The lower row of teeth for a talking head, seen whenever it speaks. One a head, 100 heads a year.

It is bonded to a flat shelf of the lower jaw. Measure from the shelf's surface and from the middle of its rear edge. The shelf has a round relief of 12 mm radius about that point; ahead of it there is flat room for 26 mm forward and 25 mm to each side.

With the mouth shut, the upper row's edges are 14 mm above the shelf. Its tooth line is half an ellipse, 19 mm to each side and 24 mm forward. The rows should close without touching, the lower tooth line inside the upper, as in a person. The front teeth may bite on a finger with up to 20 N. The row must look natural at arm's length and can be wiped clean.

Looks decide here, so I choose white printed resin, whose surface is finer than sintered nylon's. The gum's flat underside is the face it is printed on, and then the face that is bonded.

The tooth line is an ellipse 18 mm to each side and 22 mm forward, which puts it 1 to 2 mm inside the upper row. The edges stand 13.4 mm above the shelf, so 0.6 mm stays open when the mouth is shut.

There are ten teeth, 5.5 mm wide in the middle and up to 6.6 mm at the sides, less a 0.3 mm gap that makes them read as single teeth. They thicken from 2.8 mm in front to 5.2 mm at the back, and every edge is rounded by 1.2 mm, which is kinder to a finger.

The gum is 6.5 mm wide and 6 mm high. It clears the relief and gives about 400 mm² of bond, ample for 20 N.

The part in CadQuery (millimetres):

```python
"""Lower teeth. The middle of the shelf's rear edge is at (0, -60, -77); -Y is forward and +Z up."""

import math
import cadquery as cq

SIDES = (1, -1)
LIP_Z = -62
SHELF_Z = -77
ARCH_Y = -60
half = 18
deep = 22
root = SHELF_Z
bite = LIP_Z - 1.6
widths = (5.5, 5.8, 6.4, 6.4, 6.6)

arch = cq.Edge.makeSpline(
    [cq.Vector(half * math.sin(a), ARCH_Y - deep * math.cos(a), 0) for a in (k * math.pi / 16 for k in range(9))]
)

rear = cq.Workplane("XY", origin=(0, ARCH_Y, root)).box(60, 40, 20, centered=(True, False, True))
part = (
    cq.Workplane("XY", origin=(0, ARCH_Y, root))
    .ellipse(half + 3, deep + 3)
    .ellipse(half - 3.5, deep - 3.5)
    .extrude(6)
    .cut(rear)
)

for k, wide in enumerate(widths):
    share = (sum(widths[:k]) + wide / 2) / arch.Length()
    tooth = (
        cq.Workplane("XY", origin=(0, 0, root + 3))
        .box(wide - 0.3, 2 * (1.4 + 0.3 * k), bite - root - 3, centered=(True, True, False))
        .edges()
        .fillet(1.2)
    )
    at, along = arch.positionAt(share), arch.tangentAt(share)
    for s in SIDES:
        place = cq.Plane(origin=(s * at.x, at.y, 0), xDir=(s * along.x, along.y, 0), normal=(0, 0, 1))
        part = part.union(tooth.val().moved(cq.Location(place)))

result = part
```
